- Turns the roll joint of a robot's wrist, and carries the rear bearing of the link that it drives. Two needed a year.
- Distances run forward from the gear's rear face.
- Rear bearing: 30 x 37 x 4, from 0 to 4 mm, loaded with about 170 N across.
- Driven link: its rear face is at 7 mm and may be recessed. Its front bearing, 25 x 32 x 4, starts at 13.5 mm and needs a stop behind its outer ring, which begins at 29.8 mm diameter.
- A fixed shaft runs through: 30 mm, narrowing to 27.2 mm from 6.5 mm on.
- Two pinions: 20 teeth, module 0.5, 35 mm centres, from 0.5 to 5.5 mm; ratio 6:1.
- Torque up to 2.1 N m.
- A fixed wall stands 2 mm behind the gear, and the motors' faces 1 mm.

Gear, bearing housing and drive key share one axis here, so I make them one sintered nylon piece and bore only the bearing seat.

The ratio asks for 120 teeth. With two pinions each mesh carries 2.1/(2 × 0.03) = 35 N on the 5 mm that the pinions cover of a face 6 mm wide. Stub teeth, thinned by 0.12 mm, forgive printing errors in the centres.

The seat is 36.92 mm across and 4 mm deep, a press for the rear bearing's outer ring, with a shoulder in front.

Forward of the web, a hexagon 42 mm across flats reaches 6.5 mm into the driven link and takes the torque. Its end, at 13.5 mm, is also the stop for the front bearing. The 29.2 mm hole there clears the shaft by 1 mm and leaves the nylon touching only the outer ring.

Three 2.2 mm screws on a 25.5 mm radius hold gear and link together. Their heads are sunk 3.5 mm, clear of the wall behind.

The model, in CadQuery:

```python
"""Gear C."""

from math import acos, cos, degrees, pi, radians, sin, tan
import cadquery as cq

MODULE = 0.5
WRIST_THIN = 0.12
STUB = 0.85  # the teeth's addendum, in modules: a mesh runs free until its centres are 0.2 too close
GEAR_TEETH = 120
GEAR_B = 6
BIG = (30, 37, 4)
GEAR_SCREW_R = 25.5
GEAR_C_X = 58.5
HEX_C = 42
J6_BEARING = 72
L3_REAR = 65.5
PLASTIC_PRESS, WIDE_PLASTIC_PRESS = 0.05, 0.08  # of metal in plastic, to 25 mm and over
CLEAR = {2.2: 2.5, 2.5: 2.9, 2.9: 3.4, 3: 3.4, 4: 4.5, 5: 5.5, 6: 6.6}


def polar(r, angle):
    return r * cos(radians(angle)), r * sin(radians(angle))


def tight(bearing):
    """Its seat in nylon, as bored."""
    return bearing[1] - (PLASTIC_PRESS if bearing[1] <= 25 else WIDE_PLASTIC_PRESS)


def toothed(module, teeth, thin, addendum=1):
    """The outline of involute teeth at 20 degrees, the first one centred on +x."""
    pitch = module * teeth / 2
    base, tip, root = pitch * cos(radians(20)), pitch + addendum * module, pitch - 1.25 * module
    middle, step = (root + tip) / 2, 360 / teeth

    def roll(r):
        return tan(acos(base / r)) - acos(base / r)

    def half(r):
        return degrees((pi * module / 2 - thin) / (2 * pitch) + roll(pitch) - roll(r))

    profile = cq.Workplane("XY").moveTo(*polar(root, -half(root)))
    for k in range(teeth):
        angle = k * step
        profile = (
            profile
            .threePointArc(polar(middle, angle - half(middle)), polar(tip, angle - half(tip)))
            .threePointArc(polar(tip, angle), polar(tip, angle + half(tip)))
            .threePointArc(polar(middle, angle + half(middle)), polar(root, angle + half(root)))
            .threePointArc(polar(root, angle + step / 2), polar(root, angle + step - half(root)))
        )
    return profile.close()


GEAR_WEB_D = 58
GEAR_GRIP = 3.5  # under the screws' heads
GEAR_C_SCREWS = [polar(GEAR_SCREW_R, 90 + 120 * k) for k in range(3)]

face, end = L3_REAR - GEAR_C_X, J6_BEARING - GEAR_C_X
seat = tight(BIG) / 2

web = cq.Workplane("XY").circle(GEAR_WEB_D / 2).extrude(face)
hexagon = cq.Workplane("XY").polygon(6, HEX_C / cos(radians(30))).extrude(end)
bore = (
    cq.Workplane("XZ")
    .polyline([
        (0, 0), (seat + 0.4, 0), (seat, 0.4), (seat, BIG[2]), (17, BIG[2]),
        (17, face), (14.6, face + 2), (14.6, end), (0, end),
    ])
    .close()
    .revolve(360, (0, 0), (0, 1))
)
screws = cq.Workplane("XY").pushPoints(GEAR_C_SCREWS).circle(CLEAR[2.2] / 2).extrude(face)
heads = cq.Workplane("XY").pushPoints(GEAR_C_SCREWS).circle(4.8 / 2).extrude(face - GEAR_GRIP)

result = (
    toothed(MODULE, GEAR_TEETH, WRIST_THIN, addendum=STUB)
    .extrude(GEAR_B)
    .union(web)
    .union(hexagon)
    .cut(bore)
    .cut(screws)
    .cut(heads)
)
```
